- Purpose: give a clear touch guard a metal thread at the top of an insulating post.
- The post is moulded from a compound that flows before it sets. It measures 14.3 × 18 at the top, and at least 2.5 of it must remain on every side.
- The part's top face is the datum and lies level with the post's top.
- Mating screw: M5 × 0.8, 8 long under a head 6.6 across. It is delivered run fully home without the guard, with the head resting on this part.
- The guard is 2 thick, so 6 of the screw then stays in the thread.
- Tightening torque 0.4 N·m, which pulls about 400 N.
- Indoor switchboard, -40 to +70 °C.
- One per support, 50,000 a year.

The loads are light: 0.4 N·m on an 8 mm body is only 100 N at its rim. So the insert needs no collar, and I turn it from brass rod that is already drawn with a straight knurl. The 24 teeth, 0.3 mm deep, stop it turning and save a knurling step. At 8 mm across it leaves about 3 mm of post at the nearest side.

Straight teeth don't resist pulling, so two grooves, 2 mm wide and 0.6 deep, are cut across them at depths of 5 and 9 mm. They leave 0.9 mm of brass outside the thread.

The hole is blind, which keeps the compound out. It is tapped to 10 mm, past the 8 mm reach of the bare screw, and drilled to 11.5 for the tap's lead. With a 1.5 mm floor the insert is 13 mm long.

CAD program (CadQuery, mm):

```python
"""Post insert."""

import math

import cadquery as cq

M5, M5_PITCH = 5, 0.8
POST_INSERT = dict(d=8, length=13, thread=M5, pitch=M5_PITCH, tapped=10, drilled=11.5, grooves=(5, 9))  # depths
KNURL_DEPTH, POST_TEETH = 0.3, 24
MOUTH_CHAMFER = 0.4
GROOVE_W, GROOVE_DEPTH = 2, 0.6  # hold against pulling out


def knurl_points(d, teeth):
    """Crests and roots of the straight knurl that the post insert's rod is drawn with."""
    points = []
    for k in range(2 * teeth):
        r, angle = d / 2 - k % 2 * KNURL_DEPTH, math.pi * k / teeth
        points.append((r * math.cos(angle), r * math.sin(angle)))
    return points


def cut_grooves(body, d, grooves, **_):
    """Turn the rings out of an insert."""
    for depth in grooves:
        ring = (
            cq.Workplane("XY", origin=(0, 0, -depth))
            .circle(d)
            .circle(d / 2 - GROOVE_DEPTH)
            .extrude(-GROOVE_W)
        )
        body = body.cut(ring)
    return body


def make_post_anchor():
    """The post insert's outside, hanging from its top face."""
    anchor = (
        cq.Workplane("XY")
        .polyline(knurl_points(POST_INSERT["d"], POST_TEETH))
        .close()
        .extrude(-POST_INSERT["length"])
    )
    return cut_grooves(anchor, **POST_INSERT)


def make_bore(thread, pitch, tapped, drilled, **_):
    """An insert's tapped hole: blind, so that no compound enters the thread."""
    core_r = (thread - pitch) / 2
    return (
        cq.Workplane("XZ")
        .polyline([(0, 0), (0, -drilled), (core_r, -drilled),
                   (core_r, -tapped), (thread / 2, -tapped), (thread / 2, -MOUTH_CHAMFER),
                   (thread / 2 + MOUTH_CHAMFER, 0)])
        .close()
        .revolve(360, (0, 0, 0), (0, 1, 0))
    )


result = make_post_anchor().cut(make_bore(**POST_INSERT))
```
